To clamp a small switch anywhere along an aluminium T-groove, an M2.5 x 0.45 screw pushes on the groove's floor and draws a threaded piece up against the lips. That piece is wanted here, 60,000 a year. The groove is 6.6 mm wide inside and 4.8 mm at the mouth; the undersides of its lips lie 3.5 mm above the floor and have a flat only from 5.2 to 6.2 mm across. The screw stands on the groove's centre line, 2.1 mm behind the switch's front end, and the piece must not stick out there. The switch's plastic nose surrounds it and needs at least 1 mm beneath it. Tightening is at up to 0.2 N m, which gives about 400 N. Oil mist is present.

Four hundred newtons on narrow lips needs a metal piece, and a flat shape suits blanking: 304 stainless strip, 2 mm thick, then drilled and tapped. The width is 6.2 mm, which covers the full flat under each lip and leaves 0.2 mm a side in the groove. The length of 4.2 mm is twice the screw's distance from the front end, so the nut ends level with it.

With corner radii of 0.8 mm, each side bears on about 1.8 mm² of lip: 200 N gives 110 MPa, acceptable for hardened extruded aluminium.

The 2 mm thickness gives about four pitches of M2.5 thread and leaves 1.5 mm above the groove's floor, room for the plastic below. A countersink of 0.25 mm on the upper face takes the thread's run-out and leads the screw in. Tumbling takes off the blanking burr.

CAD program (CadQuery, mm):

```python
"""Switch nut. Its wings reach under the groove's lips.
The underside lies on z = 0, 1.5 above the groove's floor once clamped; x runs along the groove, with the screw's axis at x = 0, 2.1 behind the switch's front end."""

import cadquery as cq

SCREW_AT = 2.1
SCREW_THREAD = 2.5
NUT_LENGTH, NUT_SPAN, NUT_T, NUT_R = 2 * SCREW_AT, 6.2, 2, 0.8  # moulded into the nose
NUT_SINK = 0.25  # countersink that takes the thread's run-out

nut = (
    cq.Workplane("XY")
    .rect(NUT_LENGTH, NUT_SPAN)
    .extrude(NUT_T)
    .edges("|Z")
    .fillet(NUT_R)
    .faces(">Z")
    .workplane(origin=(0, 0, NUT_T))
    .cskHole(SCREW_THREAD, SCREW_THREAD + 2 * NUT_SINK, 90)
)

result = nut
```
